An owner topping up a boat's trim-tab unit takes off its cover and must then open the oil filler by hand. The filler is an upright plastic tube, 12.5 mm outside, with a 9.5 mm bore that widens by 0.02 mm per mm of depth; its closure must keep sloshing transmission fluid in, yet let air follow as the pump draws out up to 0.2 L. From the tube's axis, the cover's wall is 7.2 mm away on the outboard side and the pump 8.1 mm away inboard, while the space towards the rear is open for 30 mm; yearly need is 5,000.

Pushed in and pulled out by hand, the closure can be one piece of nitrile, which resists the oil and needs no thread or separate seal.

The shank is 9.8 mm at the top, 0.3 mm over the bore. A 10.1 mm bead sits 5.5 mm down, where the bore has widened to 9.6 mm, and keeps the plug from creeping out. The bung is hollow, with a wall of about 1.7 mm, so it can give inwards as the bead enters. The nose tapers to 8.8 mm to start it.

A 1.5 mm hole through the cap admits air. Without it the falling oil would leave a vacuum for the pump to work against.

The cap is no wider than the tube, because cover and pump stand close on both sides. The pull tab therefore points to the rear. It is 8 mm wide, 2.5 mm thick and reaches 18 mm from the axis, so a finger fits under it.

The mould parts under the cap, which keeps flash off the sealing band.

The model, in FreeCAD:

```python
"""Filler plug."""

import FreeCAD as App
import Part
from FreeCAD import Vector

FILLER_D = 12.5
FILLER_BORE = 9.5
BUNG_H, EAR_L, EAR_W, EAR_T = 4, 14, 8, 2.5  # the filler plug's head and pull tab


def half_section(*points):
    """The section of a round piece, from (diameter, z) corners."""
    corners = [Vector(d / 2, 0, z) for d, z in points]
    return Part.Face(Part.makePolygon(corners + corners[:1]))


tab = Part.makeBox(EAR_L, EAR_W, EAR_T, Vector(-EAR_L, -EAR_W / 2, 0))
tab = tab.fuse(Part.makeCylinder(EAR_W / 2, EAR_T, Vector(-EAR_L, 0, 0)))
tab = tab.cut(Part.makeCylinder(FILLER_BORE / 2, EAR_T))

plug = half_section((FILLER_BORE - 0.7, -8), (FILLER_BORE + 0.6, -5.5), (FILLER_BORE + 0.2, -4.5), (FILLER_BORE + 0.3, 0), (FILLER_D, 0), (FILLER_D - 0.2, BUNG_H - 1),
                    (FILLER_D - 2, BUNG_H), (1.5, BUNG_H), (1.5, BUNG_H - 2), (FILLER_BORE - 3.2, BUNG_H - 2), (FILLER_BORE - 2.8, -8))
plug = plug.revolve(Vector(0, 0, 0), Vector(0, 0, 1), 360)
plug = plug.fuse(tab).removeSplitter()

result = plug
Part.show(result)
```
